- The fixed body of a covered ball-screw stage that moves a welding bridge by 600 mm.
- Datum: underside, centreline, motor end (x = 0).
- Girder below, flat: M5 threads at ±40.75, x = 70 to 790 in steps of 120; 4 mm dowels, 5 proud, at x = 70 and 790.
- Two profile rails, 15 wide, centred at ±28, with M4 screws at 60 pitch. The screw's axis lies 26 above their seats.
- Bearing block 26 thick at the motor end, end block 18 thick at the other. Each has a tongue 70.9 wide and M5 screws at ±39.5.
- Carriage 192 long, with wings rising at 35 to 45 from the centreline; a 10 mm buffer and at least 10 mm spare at each end. The nut's flange reaches 24 below the axis.
- Thrust 700 N, peak 2,100 N. Fume and spatter around.
- Flat limit switches lie near both ends, at x = 57 and 833, and a home switch like them at x = 80; their leads leave at the motor end, by an M12 × 1 socket in the wall at y = -50, at x = 30 and 34 up.
- Guide carriages and nut have grease nipples 29 up, which the carriage brings before a port at x = 400 in each wall; an M12 × 1 plug shuts each port.
- 24 a year; the other axes need 24 more like it.

Forty-eight lengths a year of one section justify an extrusion. The section fills about a fifth of its 100 × 50 mm outline, so milling from bar would waste the rest.

The length adds up from the travel: 600 + 192 for the carriage + 44 for the blocks + 20 for the buffers + 24 spare = 880 mm.

The girder supports the floor all along, so 5 mm is enough in the middle, with 8 mm under the rails for their M4 threads. Walls 4 mm thick and 50 mm high shield the rails and stay 1 mm clear of the wings. Shoulders 71 mm apart locate the rails' outer edges and the blocks' tongues.

The underside is faced first. Rail and block seats are then milled in one set-up, which puts the screw at the nut's height.

The dowel hole near the motor is round. The far one is a slot 2 mm longer than wide, so the 720 mm pitch needs no close tolerance. A groove in the floor takes the far switch's lead under the nut.

The part in CadQuery (millimetres):

```python
"""X base."""

import cadquery as cq

DOWEL_D = 4
DOWEL_FIT = 0.02
DOWEL_SLIP = DOWEL_D + DOWEL_FIT
SLOT_PLAY, SLOT_LEAD_IN = 2, 0.3  # a dowel's slot is so much longer than wide
STAGE_L = 880
RANGE = (-140, 460)
LIMIT_TRIP = 3  # beyond the range: where a limit switch trips
STAGE_W, STAGE_WALL, STAGE_WALL_H = 100, 4, 50
FLOOR_Z, SEAT_Z, SHOULDER_Z, CHANNEL_W = 5, 8, 9.5, 39
WALL_GROOVE, WALL_GROOVES_Z = (2.5, 1), (14, 46)
LEAD_GROOVE, LEAD_GROOVE_Y = (2.4, 2.6), 7  # the far switches' leads are pressed into these, under the nut's way
GREASE_PORT = (400, 29)
AXIS_Z = 34
RAIL_Y, RAIL_W, RAIL_PITCH = 28, 15, 60  # size 15 profile rail
RAIL_START, RAIL_SHORT = 38, 24
SHOULDER_Y = RAIL_Y + RAIL_W / 2
GUIDE_X = 65
GUIDE_STEEL = 39.4
MOUNT_START, MOUNT_PITCH, MOUNT_Y = 70, 120, 40.75
BLOCK_SCREW_Y = 39.5
BEARING_BLOCK_T, END_BLOCK_T = 26, 18
SWITCH_Y = 15
SWITCH_SCREW_X = 9
SOCKET_X = 30
X_STAGE_Y = 390
BRIDGE_Y = -215


def both(v, about=0):
    return (about - v, about + v)


CARRIAGE_AT = X_STAGE_Y - BRIDGE_Y

rail_length = STAGE_L - RAIL_START - RAIL_SHORT
rail_screws = (rail_length - 12) // RAIL_PITCH + 1
mount_stations = list(range(MOUNT_START, STAGE_L - 50, MOUNT_PITCH))
block_x = (7, BEARING_BLOCK_T - 7 - 0, STAGE_L - END_BLOCK_T / 2)

# Both limits and home; each sees the steel of an outer guide block.
near, far = CARRIAGE_AT - RANGE[1], CARRIAGE_AT - RANGE[0]
beyond = round(GUIDE_X + GUIDE_STEEL / 2 + LIMIT_TRIP)
switch_places = [(near - beyond, SWITCH_Y), (far + beyond, SWITCH_Y), (near - GUIDE_X, -SWITCH_Y)]


def base_section():
    outer, inner = STAGE_W / 2, STAGE_W / 2 - STAGE_WALL
    grooves = [p for z in WALL_GROOVES_Z for low, high in [both(WALL_GROOVE[0] / 2, z)]
               for p in ((outer, low), (outer - WALL_GROOVE[1], low), (outer - WALL_GROOVE[1], high), (outer, high))]
    (near, far), sunk = both(LEAD_GROOVE[0] / 2, LEAD_GROOVE_Y), FLOOR_Z - LEAD_GROOVE[1]
    half = [(outer, 0), *grooves, (outer, STAGE_WALL_H), (inner, STAGE_WALL_H), (inner, SHOULDER_Z), (SHOULDER_Y, SHOULDER_Z),
            (SHOULDER_Y, SEAT_Z), (CHANNEL_W / 2, SEAT_Z), (CHANNEL_W / 2, FLOOR_Z), (far, FLOOR_Z), (far, sunk), (near, sunk), (near, FLOOR_Z)]
    return half + [(-y, z) for y, z in reversed(half)]


base = cq.Workplane("YZ").polyline(base_section()).close().extrude(STAGE_L)

# rails
base = (
    base.copyWorkplane(cq.Workplane("XY", origin=(RAIL_START + rail_length / 2, 0, SEAT_Z)))
    .rarray(RAIL_PITCH, 2 * RAIL_Y, rail_screws, 2)
    .hole(4)
)

# mount and blocks
shoulders = cq.Workplane("XY", origin=(0, 0, SHOULDER_Z))
base = (
    base.copyWorkplane(shoulders)
    .pushPoints([(x, y) for x in mount_stations for y in both(MOUNT_Y)])
    .cboreHole(5.5, 9.5, 3)
    .copyWorkplane(shoulders)
    .pushPoints([(x, y) for x in block_x for y in both(BLOCK_SCREW_Y)])
    .hole(5)
)

# dowel and switches
floor = cq.Workplane("XY", origin=(0, 0, FLOOR_Z))
base = (
    base.copyWorkplane(floor)
    .pushPoints([(mount_stations[0], 0)])
    .cskHole(DOWEL_SLIP, DOWEL_SLIP + 2 * 0.3, 90)
    .copyWorkplane(floor)
    .pushPoints([(at, y) for x, y in switch_places for at in both(SWITCH_SCREW_X, x)])
    .hole(3)
)

# socket in the front wall, grease ports in both walls
front = cq.Workplane("XZ", origin=(0, -STAGE_W / 2, 0))
base = (
    base.copyWorkplane(front)
    .pushPoints([(SOCKET_X, AXIS_Z)])
    .hole(12, STAGE_WALL + 1)
    .copyWorkplane(front)
    .pushPoints([GREASE_PORT])
    .hole(12)
)

# The dowel nearer the motor fixes the base; the far one only lines it up.
slot_x = mount_stations[-1]
base = base.cut(
    cq.Workplane("XY", origin=(slot_x, 0, 0))
    .slot2D(SLOT_PLAY + DOWEL_SLIP, DOWEL_SLIP)
    .extrude(FLOOR_Z)
)
base = (
    base.edges(cq.selectors.BoxSelector((slot_x - 4, -3, -0.1), (slot_x + 4, 3, 0.1), boundingbox=True))
    .chamfer(SLOT_LEAD_IN)
)

result = base
```
